A panel printer has to lean back 10 degrees on the front of a cabinet whose wall leans only about 4 degrees there and curves to an 800 mm radius from top to bottom. This piece fills the wedge between them. From the middle of the printer flange's rear face, the wall's outer face lies 6.5 mm behind. The flange is 111 x 65 mm and the body behind it 103 x 57 mm. On each short side a snap wedge 6 mm wide stands out 1 mm and catches behind the 3 mm wall. The wall's opening, 103.6 x 59 mm, should be covered. Hands press on the printer to change paper and tear tickets. Indoor use; 2,000 a year.

The printer's own snaps pull its flange towards the wall, so a piece trapped between them needs no fastening. It is a hollow wedge in ABS, injection moulded to match the cabinet. The face is 119 x 74 mm, which leaves a border of 4 mm or more round the flange. Its rim is cut to the wall's curve, so it stands about 4 mm deep at the top and 11 mm at the foot.

Face and side walls are both 2 mm; a solid wedge would sink where it is thick. The opening clears the printer's body by 0.2 mm a side. Two notches, 106 mm across and 8 mm high, let the snap wedges through. The sides spread by 2 degrees towards the wall, so the mould opens along the printer's axis without side cores.

The model, in CadQuery:

```python
"""Printer mount. A hollow wedge that tips the printer up. Its origin is the middle of its face; its rim follows the cabinet's front wall."""

import math
import cadquery as cq

SEAM_Z = 183
FLAT_Z = 286
FRONT = -185
SIDE_DRAFT = 0.6
TILT = 8
BEZEL_T = 2
PRINTER_Z, PRINTER_TILT, MOUNT, MOUNT_H = 236, 10, (119, 74), 6.5
PRINTER_CUT = (103, 57)
WEDGE_W = 6


def slope(angle):
    return math.tan(math.radians(angle))


def front(z):
    """The outer face of the cabinet's front wall at height z: an arc from SEAM_Z to FLAT_Z."""
    start, end = math.radians(SIDE_DRAFT), math.radians(TILT)
    radius = (FLAT_Z - SEAM_Z) / (math.sin(end) - math.sin(start))
    turn = math.asin(math.sin(start) + (z - SEAM_Z) / radius)
    return FRONT + radius * (math.cos(start) - math.cos(turn))


def rounded(width, height, radius):
    return cq.Sketch().rect(width, height).vertices().fillet(radius)


PRINTER_PLACE = cq.Location(
    cq.Plane(
        origin=(0, front(PRINTER_Z) - MOUNT_H, PRINTER_Z),
        xDir=(1, 0, 0),
        normal=(0, -1, slope(PRINTER_TILT)),
    )
)

# the cabinet behind the mount, from SEAM_Z to FLAT_Z
middle = (SEAM_Z + FLAT_Z) / 2
band_form = (
    cq.Workplane("YZ")
    .moveTo(front(SEAM_Z), SEAM_Z)
    .threePointArc((front(middle), middle), (front(FLAT_Z), FLAT_Z))
    .lineTo(0, FLAT_Z)
    .lineTo(0, SEAM_Z)
    .close()
    .extrude(MOUNT[0], both=True)
)

hollow = (
    cq.Workplane("XY", origin=(0, 0, -BEZEL_T))
    .placeSketch(rounded(MOUNT[0] - 2 * BEZEL_T, MOUNT[1] - 2 * BEZEL_T, 4 - BEZEL_T))
    .extrude(-2 * MOUNT_H, taper=-2)
)

mount = (
    cq.Workplane("XY")
    .placeSketch(rounded(*MOUNT, 4))
    .extrude(-2 * MOUNT_H, taper=-2)
    .faces(">Z")
    .edges()
    .fillet(1.5)
    .cut(hollow)
    .cut(cq.Workplane("XY").box(PRINTER_CUT[0] + 0.4, PRINTER_CUT[1] + 0.4, 3 * BEZEL_T))
    .cut(cq.Workplane("XY").box(PRINTER_CUT[0] + 3, WEDGE_W + 2, 3 * BEZEL_T))  # the printer's wedges pass here
    .cut(cq.Workplane(obj=band_form.val().moved(PRINTER_PLACE.inverse)))
)

result = mount
```
